This is the turning part of a twelve-station indexer: it carries the tooling and the rollers that a cam drives. Depths count down from the tooling face, in mm.

- Tooling: pilot 127 x 4.5 above the face; six M10 on 215.9, from 30°. On the pilot: four M12 from 30°, two 12 mm dowels at -15° and 165°, all on 110.
- Bearing: bore 228.6, from 16.4 to 41.8 deep, clamped from below by an M220 x 2 ring nut, 16 thick.
- Seal: runs on 247.65, 2.3 to 11.8 deep.
- Steel tube, 90 outside, pressed through the centre.
- Twelve radial rollers from 15°, axes 103.8 deep; studs 15.875 x 26, shoulders at radius 104.5.
- The cam reaches in to radius 107.
- Loads: 31.1 kN down or 2,000 N m tilt; 12.2 kN sideways on a roller if power fails, 9.8 outside its shoulder.
- Keep it light; 300 yearly.

Tooling face and roller hub are one casting, so no joint between them can slip and spoil a station. Sand casting in ductile iron gives the stepped shape and its hollow at 300 a year.

A roller's 12.2 kN acts 22.8 mm from the middle of its 26 mm seat: 12,200 / (15.875 x 26) x (1 + 6 x 22.8 / 26) = 185 MPa, where GJS-600 yields at about 370. An M8 set screw from below locks each stud, and a 6 mm hole behind it lets the air out during pressing.

The hub is 211 mm across and clears the cam by 1.5 mm. Coring it to 136 mm from below saves about 4.8 kg and still leaves 8.5 mm behind the stud holes.

The bearing seat stops 0.5 mm short of the bearing's underside, so the nut squeezes the bearing and not the dial. Seal land, bearing seat and bore are ground in one holding, to run true together.

The model, in build123d:

```python
"""Dial. Dial and follower hub in one piece; z = 0 is the underside of the output bearing."""

from build123d import *

AXIS_Z = 70  # camshaft and followers above the feet
JOURNAL = 0.017  # k5 to m5, on a bearing's seat
EDGE, MOUTH_EDGE = 0.5, 0.4  # broken edges, and those of holes
UNDERCUT = (2, 0.3)  # width and depth, where a ground journal meets its shoulder
REAM_STOCK = 0.2  # on a drilled hole's diameter
PITCH = {2.5: 0.45, 4: 0.7, 5: 0.8, 6: 1, 8: 1.25, 10: 1.5, 12: 1.75}
OUTPUT_BEARING = (228.6, 279.4, 25.4)  # 9 x 11 x 1 in, four-point contact; over 30,000 h under the rated thrust or tilt
OUTPUT_SEAL = (247.65, 279.4, 9.5)
TUBE_SEAL = (90, 110, 12)
TOP = 140
WELL_L = 8
DIAL_TOP, PILOT_D, PILOT_H = 173.8, 127, 4.5
DIAL_HOLE_R, DIAL_HOLES, DIAL_HOLE_TURN = 107.95, 6, 30
PILOT_HOLE_R, PILOT_DOWEL_TURN = 55, -15  # four threads, and two reamed holes midway between them
PILOT_DOWEL = (12, 20)  # H7, for the tooling plate's ISO 8734 dowels
BEARING_Z = TOP - WELL_L  # underside of the output bearing
HUB_R, HUB_Z = 105.5, 50  # follower hub
HOLLOW_R, HOLLOW_Z, HOLLOW_CORNER = 68, 133, 10  # the hub is cored out from below
DIAL_THREADS = {"tooling": (10, 15), "pilot": (12, 24)}  # size and depth
CLAMP_T = 16
CLAMP_THREAD = (220, 2)
CLAMP_RELIEF = (4, 217)  # width and diameter, where the dial's thread runs out
CLAMP_GAP = 0.5  # the seat is so much shorter than the bearing, so that the clamp ring squeezes it
STOPS = 12
STEP = 360 // STOPS
STUD_D = 15.875
STUD_L = 26
STUD_SEAT_R = 104.5
STUD_SCREW_R = 91
NEEDLES_D = 19
STUD_HOLE_L, STUD_SPOT_D = STUD_L + 2, NEEDLES_D + 3
STUD_VENT_D = 6  # lets the air out, into the hub's hollow
DOWN = (Align.CENTER, Align.CENTER, Align.MAX)


def circle_of(r, n, start=0):
    return [Rot(0, 0, start + 360 * k / n) * Pos(r, 0, 0) for k in range(n)]


def turned(*points, mode=Mode.ADD):
    """Revolves an outline of (radius, z) about z."""
    with BuildSketch(Plane.XZ) as outline:
        Polygon(*points, align=None)
    revolve(outline.sketch, axis=Axis.Z, mode=mode)


def drill(places, d, depth):
    """Holes that go down each place's z."""
    with Locations(*places):
        Cylinder(d / 2, depth, align=DOWN, mode=Mode.SUBTRACT)


def tap(places, d, depth):
    """Blind metric threads, drilled three pitches deeper."""
    drill(places, d, depth)
    drill(places, round(d - PITCH[d], 1), depth + 3 * PITCH[d])


def ream(places, d, depth):
    """Blind holes for dowels, drilled a little deeper."""
    drill(places, d, depth)
    drill(places, d - REAM_STOCK, depth + 1)


def break_mouths(places, d):
    with Locations(*places):
        Cone(d / 2, d / 2 + MOUTH_EDGE, MOUTH_EDGE, align=DOWN, mode=Mode.SUBTRACT)


def undercut(r, z):
    """Outline points from a shoulder at z up to its ground journal."""
    width, depth = UNDERCUT
    return [(r - depth, z), (r - depth, z + width / 2), (r, z + width)]


def flipped(points):
    """Outline points, mirrored at z = 0."""
    return [(r, -z) for r, z in reversed(points)]


def to_right(x, y, z):
    return Pos(x, y, z) * Rot(0, 90, 0)


def to_floor(x, y, z):
    return Pos(x, y, z) * Rot(180, 0, 0)


def on(face, places):
    return [face * place for place in places]


DIAL_CIRCLE = circle_of(DIAL_HOLE_R, DIAL_HOLES, DIAL_HOLE_TURN)
PILOT_CIRCLE = circle_of(PILOT_HOLE_R, 4, PILOT_DOWEL_TURN + 45)
PILOT_DOWEL_CIRCLE = circle_of(PILOT_HOLE_R, 2, PILOT_DOWEL_TURN)
STUD_SEATS = [place * to_right(0, 0, 0) for place in circle_of(STUD_SEAT_R, STOPS, STEP / 2)]
STUD_SCREW_CIRCLE = circle_of(STUD_SCREW_R, STOPS, STEP / 2)

face, low, rim, seat = DIAL_TOP - BEARING_Z, HUB_Z - BEARING_Z, OUTPUT_SEAL[0] / 2, (OUTPUT_BEARING[0] + JOURNAL) / 2
top, web, bore, shoulder, pilot = face + PILOT_H, HOLLOW_Z - BEARING_Z, TUBE_SEAL[0] / 2, OUTPUT_BEARING[2], PILOT_D / 2
thread, relief, run_out = CLAMP_THREAD[0] / 2, CLAMP_RELIEF[1] / 2, CLAMP_GAP - CLAMP_RELIEF[0]
with BuildPart() as dial:
    turned((bore, low), (HUB_R - 1, low), (HUB_R, low + 1), (HUB_R, -CLAMP_T), (relief, -CLAMP_T), (thread, thread - relief - CLAMP_T),
           (thread, run_out), (relief, run_out), (relief, CLAMP_GAP), (seat - EDGE, CLAMP_GAP), (seat, CLAMP_GAP + EDGE), *flipped(undercut(seat, -shoulder)),
           (rim - EDGE, shoulder), (rim, shoulder + EDGE), (rim, face - 1.5), (rim - 1.5, face),
           (pilot, face), (pilot, top - 1), (pilot - 1, top), (bore + EDGE, top), (bore, top - EDGE))
    with BuildSketch(Plane.XZ) as hollow:
        Polygon((bore, low), (HOLLOW_R + 1, low), (HOLLOW_R, low + 1), (HOLLOW_R, web), (bore, web), align=None)
        fillet(hollow.vertices().sort_by_distance((HOLLOW_R, web))[0], HOLLOW_CORNER)
    revolve(axis=Axis.Z, mode=Mode.SUBTRACT)
    tap(on(Pos(0, 0, face), DIAL_CIRCLE), *DIAL_THREADS["tooling"])
    tap(on(Pos(0, 0, top), PILOT_CIRCLE), *DIAL_THREADS["pilot"])
    ream(on(Pos(0, 0, top), PILOT_DOWEL_CIRCLE), *PILOT_DOWEL)
    for z, places, (d, _) in ((face, DIAL_CIRCLE, DIAL_THREADS["tooling"]), (top, PILOT_CIRCLE, DIAL_THREADS["pilot"]), (top, PILOT_DOWEL_CIRCLE, PILOT_DOWEL)):
        break_mouths(on(Pos(0, 0, z), places), d)
    seats = on(Pos(0, 0, AXIS_Z - BEARING_Z), STUD_SEATS)
    drill([place * Pos(0, 0, 2) for place in seats], STUD_SPOT_D, 2)
    drill(seats, STUD_D, STUD_HOLE_L)
    drill(seats, STUD_VENT_D, HUB_R - HOLLOW_R)
    drill(on(to_floor(0, 0, low), STUD_SCREW_CIRCLE), 8, AXIS_Z - HUB_Z)

result = dial.part
```
